Three wafer chucks ride on this table, which steps them by 120° from a loading station to two grinding wheels; 40 are needed a year. About its axis, with heights from the top of the bearing's inner ring (bore 660 mm, twelve M10 threads at 345 mm radius), it meets a drive hub 200 mm across at 8 mm with six M8 threads on 170 mm, and three chuck housings on a 480 mm circle, whose 150 mm barrels carry an O-ring at 42 mm and blow out spent air at 14.5 mm; each housing stands on three tilt screws on 190 mm, at 54 mm, and is held down there by M8 screws. Two dressers stand at 330 mm radius, each wheel presses with 300 N up to 150 mm from its chuck's axis, and slurry must stay out of the bearing, round which a trough wall 814 mm across rises to 1 mm.

The table has to carry three chucks stiffly and act as the bearing's roof. It is a 50 mm plate of grey iron GJL-300, sand cast, turned and bored, and nickel plated against the grinding water.

A rib of 659.96 mm centres it in the bearing's 660 mm bore. At the wafer's outer edge the 300 N acts 240 + 150 = 390 mm from the axis, only 27 mm beyond the bearing's seat, so the plate hardly overhangs.

The chuck bores are 151 mm, which leaves 0.5 mm round each barrel for setting its tilt while the O-ring still seals. Below a depth of 24 mm they widen to 160 mm, and the spent air escapes downward there.

A skirt at the rim hangs 27 mm down. It overlaps the trough's wall by 24 mm with a 6 mm gap, so water would have to climb to reach the bearing. The hub's screws lie inside an O-ring groove for a cover. The twelve M10 screws into the bearing's ring lie outside it, in the wet, and their 11 mm holes lead down to the bearing's seat. Slurry would creep past bare heads to the bearing, so the 10 mm heads sit in counterbores 14 mm deep, which are filled flush with neutral-cure silicone once the screws are tight. It has to be cut out again before the table can be unbolted.

The part in build123d (millimetres):

```python
"""Index table. z = 0 is the plate's underside, 4 mm above the top of the bearing's inner ring."""

from functools import cache
from math import cos, radians, sin, tan
from build123d import *

CUT = Mode.SUBTRACT
MIDDLE = [(0, 0)]


def polar(r, angle, about=(0, 0)):
    return about[0] + r * cos(radians(angle)), about[1] + r * sin(radians(angle))


def circle(d, n, start=0, about=(0, 0)):
    """n places on a bolt circle."""
    return [polar(d / 2, start + 360 * k / n, about) for k in range(n)]


def grid(us, vs):
    return [(u, v) for u in us for v in vs]


def pair(pitch, about=0):
    return about - pitch / 2, about + pitch / 2


def four(w, h, about=(0, 0)):
    return grid(pair(w, about[0]), pair(h, about[1]))


def diagonal(w, h):
    return four(w, h)[::3]


def rect(w, h, r=0, about=(0, 0)):
    (u0, u1), (v0, v1) = pair(w, about[0]), pair(h, about[1])
    return [(u0, v0, r), (u1, v0, r), (u1, v1, r), (u0, v1, r)]


METRIC = {4: (0.7, 4.5, 7, 3, 8), 5: (0.8, 5.5, 8.5, 4, 10), 6: (1, 6.6, 10, 5, 11), 8: (1.25, 9, 13, 6, 15),
          10: (1.5, 11, 16, 8, 18), 12: (1.75, 13.5, 18, 10, 20), 16: (2, 17.5, 24, 14, 26)}
CAP_SEAL = (190, 2.5)
SQUEEZED, GROOVE_WIDE = 0.8, 1.2  # depth and width of a seat, by the cord
PILOT_PLAY = 0.02
RING_IN = 660
RING_RACE = 730
REGISTER = 4
CHUCK_ANGLES = (270, 30, 150)
CHUCK_R = 240
CHUCKS = [polar(CHUCK_R, a) for a in CHUCK_ANGLES]
RING_INNER_HOLES = [polar(345, a + b) for a in CHUCK_ANGLES for b in (-50, -35, 35, 50)]
TABLE_R = 425
TABLE_THICK = 50
TABLE_SINK = 14
TABLE_EYE, SKIRT_WALL, SKIRT_HIGH, TABLE_EYE_BOLTS = 134, 12, 27, circle(790, 3, 90)
CHUCK_SEAT, CHUCK_RELIEF = (151, 24), 160  # bore and its depth; the wider bore under it takes the chuck housing's spent air
HUB = 200
HUB_HOLES = circle(170, 6)
TABLE_CAP_HOLES = circle(214, 3)
DRESSER_ANGLES = (90, 210)
DRESSER_R = 330
DRESSER_GLAND = (-55, -50)
TILT_HOLES = circle(190, 3)
CYLINDER_FEET = {12: diagonal(40, 35), 20: four(60, 48), 40: four(90, 70)}
WAYS = {"+X": (1, 0, 0), "-X": (-1, 0, 0), "+Y": (0, 1, 0), "-Y": (0, -1, 0), "+Z": (0, 0, 1), "-Z": (0, 0, -1)}


def across(axis, at):
    return {"X": Plane.YZ.offset(at), "Y": Plane.XZ.offset(-at), "Z": Plane.XY.offset(at)}[axis]


def spots(way, at, points):
    """Places on a face that looks that way, each with its z out of the face."""
    return [Location(Plane(across(way[1], at).from_local_coords(tuple(p)), z_dir=WAYS[way])) for p in points]


def outline(axis, at, points):
    corners = []
    for before, here, after in zip(points[-1:] + points[:-1], points, points[1:] + points[:1]):
        p, r = Vector(here[:2]), here[2] if len(here) > 2 else 0
        a, b = (Vector(before[:2]) - p).normalized(), (Vector(after[:2]) - p).normalized()
        half = radians(a.get_angle(b)) / 2
        if r > 0:
            corners.append([p + a * r / tan(half), p + (a + b).normalized() * (r / sin(half) - r), p + b * r / tan(half)])
        else:
            corners.append([p - a * r, p - b * r] if r else [p])
    with BuildSketch(across(axis, at)) as sketch:
        with BuildLine():
            for corner, following in zip(corners, corners[1:] + corners[:1]):
                if len(corner) == 3:
                    ThreePointArc(*corner)
                elif len(corner) == 2:
                    Line(*corner)
                if (following[0] - corner[-1]).length > 1e-6:
                    Line(corner[-1], following[0])
        make_face()
    return sketch.sketch


def boss(axis, start, end, d, points=MIDDLE, mode=Mode.ADD):
    with Locations(*spots("+" + axis, (start + end) / 2, points)):
        Cylinder(d / 2, abs(end - start), mode=mode)


def bore(axis, start, end, d, points=MIDDLE):
    boss(axis, start, end, d, points, CUT)


def turned(profile, mode=Mode.ADD):
    """A profile of (radius, z) revolved about Z."""
    revolve(outline("Y", 0, profile), Axis.Z, mode=mode)


@cache
def step_drill(*steps):
    with BuildPart() as tool:
        for d, depth in steps:
            Cylinder(d / 2, depth, align=(Align.CENTER, Align.CENTER, Align.MAX))
    return tool.part


def drilled(places, *steps):
    """Holes down each place's z, in steps of diameter and depth."""
    tool = step_drill(*steps)
    with Locations(*places):
        add(tool, mode=CUT)


def tapped(m, depth, pitch=None, core=0):
    """The steps of a tapped hole, drilled three pitches deeper than the thread or on to the depth core."""
    pitch = pitch or METRIC[m][0]
    return (m, depth), (round(m - pitch, 1), core or depth + 3 * pitch)


def tap(way, at, points, m, depth, pitch=None, core=0):
    drilled(spots(way, at, points), *tapped(m, depth, pitch, core))


def clear(way, at, points, m, depth, sink=0):
    """Clearance holes, counterbored by sink."""
    drilled(spots(way, at, points), (METRIC[m][1], depth), *[(METRIC[m][4], sink)] * bool(sink))


def plan_of(place, points):
    """Where points of a placed part lie in plan."""
    return [tuple((place * Pos(*p)).position)[:2] for p in points]


def dresser_place(angle):
    return Rot(0, 0, angle) * Pos(DRESSER_R, 0)


def chuck_place(angle):
    return Rot(0, 0, angle) * Pos(CHUCK_R, 0)


def table_underside():
    """From the eye outward: the hub's register, pilot and seat of the ring bearing, the labyrinth skirt."""
    pilot, skirt = RING_IN / 2 - PILOT_PLAY, TABLE_R - SKIRT_WALL
    return [(TABLE_EYE / 2, REGISTER), (HUB / 2, REGISTER), (HUB / 2, 0), (pilot - 7, 0), (pilot - 7, -10), (pilot - 1, -10), (pilot, -9), (pilot, -REGISTER),
            (RING_RACE / 2 - 2, -REGISTER), (RING_RACE / 2 - 2, 0), (skirt, 0), (skirt, -SKIRT_HIGH), (TABLE_R, -SKIRT_HIGH)]


def table_rim():
    return [(TABLE_R, TABLE_THICK - 3), (TABLE_R - 3, TABLE_THICK)]


def cap_seal_groove():
    inside, cord = CAP_SEAL
    return [p[:2] for p in rect(GROOVE_WIDE * cord, 2 * SQUEEZED * cord, 0, ((inside + cord) / 2, TABLE_THICK))]


with BuildPart() as part:
    turned([*table_underside(), *table_rim(), (TABLE_EYE / 2, TABLE_THICK)])
    turned(cap_seal_groove(), CUT)
    with Locations(*spots("+Z", TABLE_THICK, CHUCKS)):
        CounterSinkHole(CHUCK_SEAT[0] / 2, CHUCK_SEAT[0] / 2 + 2, counter_sink_angle=90)
    bore("Z", 0, TABLE_THICK - CHUCK_SEAT[1], CHUCK_RELIEF, CHUCKS)
    clear("+Z", TABLE_THICK, RING_INNER_HOLES, 10, TABLE_THICK + REGISTER, TABLE_SINK)  # filled with silicone over the tightened screws
    clear("+Z", TABLE_THICK, HUB_HOLES, 8, TABLE_THICK, TABLE_SINK)
    tap("+Z", TABLE_THICK, [p for a in CHUCK_ANGLES for p in plan_of(chuck_place(a), TILT_HOLES)], 8, 16)
    tap("+Z", TABLE_THICK, TABLE_CAP_HOLES + [p for a in DRESSER_ANGLES for p in plan_of(dresser_place(a), CYLINDER_FEET[12])], 4, 12)
    tap("+Z", TABLE_THICK, [p for a in DRESSER_ANGLES for p in plan_of(dresser_place(a), [DRESSER_GLAND])], 16, 14, 1.5, TABLE_THICK)
    tap("+Z", TABLE_THICK, TABLE_EYE_BOLTS, 12, 24)

result = part.part
```
